Each robot has two electrical sockets in the side of its tool collar. Please design what carries one of them; that makes 1,200 a year.

The collar is 87.4 mm across. At each socket it has a flat 40 mm from its axis, cut as a groove 19.6 mm high and about 35 mm wide. Centred in it are a 13 mm hole through a 5 mm wall and four M2 threads on 19 x 13 mm, the 19 running round the collar. The socket has a 10 mm round flange, an M8 x 0.5 thread 10 mm long, and a nut 10 mm across flats and 2 mm thick. Inside the 13 mm hole no spanner gets round that nut.

Apart from the socket itself, nothing should stand more than 0.5 mm out of the collar's round. Cables get tugged with perhaps 50 N, and coolant splashes the area.

The nut can only be tightened away from the collar. So the socket goes onto a small plate on the bench, and the plate is then screwed over the hole from outside. The nut measures 11.5 mm over its corners and drops into the 13 mm hole.

The plate is 25 x 19 x 2 mm. Its height leaves 0.6 mm of play in the groove. Its outer corners lie at √(42² + 12.5²) = 43.8 mm from the axis, practically level with the collar's 43.7 mm. An 8.2 mm hole takes the socket's thread.

Four countersunk holes on 19 x 13 mm keep the M2 heads flush. A straight 50 N tug puts about 13 N on each screw.

A flat outline like this is laser-cut from 6061 sheet and countersunk. Tumbling takes off the edges that a hand would meet, and anodising protects it from coolant.

Metal on metal alone would let coolant creep under the plate and through the 13 mm hole to the wiring. So the plate goes on over a closed 1 mm bead of neutral-cure silicone, laid on a 16 mm circle round that hole and inside the screws. If the socket brings no O-ring, its flange is bedded in the same silicone on the bench. What squeezes out is wiped off, and the silicone gets a day to cure before coolant may reach it. Whoever takes the plate off later lays a new bead.

CAD program (OpenSCAD, mm):

```openscad
// Socket plate.

$fn = 96;

CLEARANCE = 2.4;
SUNK_HEAD = 2.24;  // ISO 10642: the head over the thread

PLATE = [25, 19, 2];
PLATE_CORNER = 2;
PLATE_SCREWS = [19, 13];
PLATE_SCREW = 2;

TOOL_SOCKET_THREAD = 8;

lead = 0.3;  // how far the cutters reach out of the metal


// A countersunk through hole. Its mouth is at z = 0, with z pointing out of the metal.
module hole_shape(d, depth, sink) {
    r = d / 2;
    rotate_extrude()
        polygon([
            [0, lead],
            [sink / 2 + lead, lead],
            [r, r - sink / 2],
            [r, -depth - lead],
            [0, -depth - lead]
        ]);
}

module grid(size, z = 0) {
    for (x = [-1, 1], y = [-1, 1])
        translate([x * size[0] / 2, y * size[1] / 2, z])
            children();
}

module collar_plate_holes() {
    grid(PLATE_SCREWS, PLATE[2])
        hole_shape(CLEARANCE, PLATE[2], sink = round((SUNK_HEAD * PLATE_SCREW + 0.1) * 10) / 10);
}

// it goes on over a bead of silicone round the collar's hole, which keeps coolant out
module collar_plate(hole) {
    difference() {
        linear_extrude(PLATE[2])
            difference() {
                offset(r = PLATE_CORNER)
                    square([PLATE[0] - 2 * PLATE_CORNER, PLATE[1] - 2 * PLATE_CORNER], center = true);
                circle(hole / 2 + 0.1);
            }
        collar_plate_holes();
    }
}

collar_plate(TOOL_SOCKET_THREAD);
```
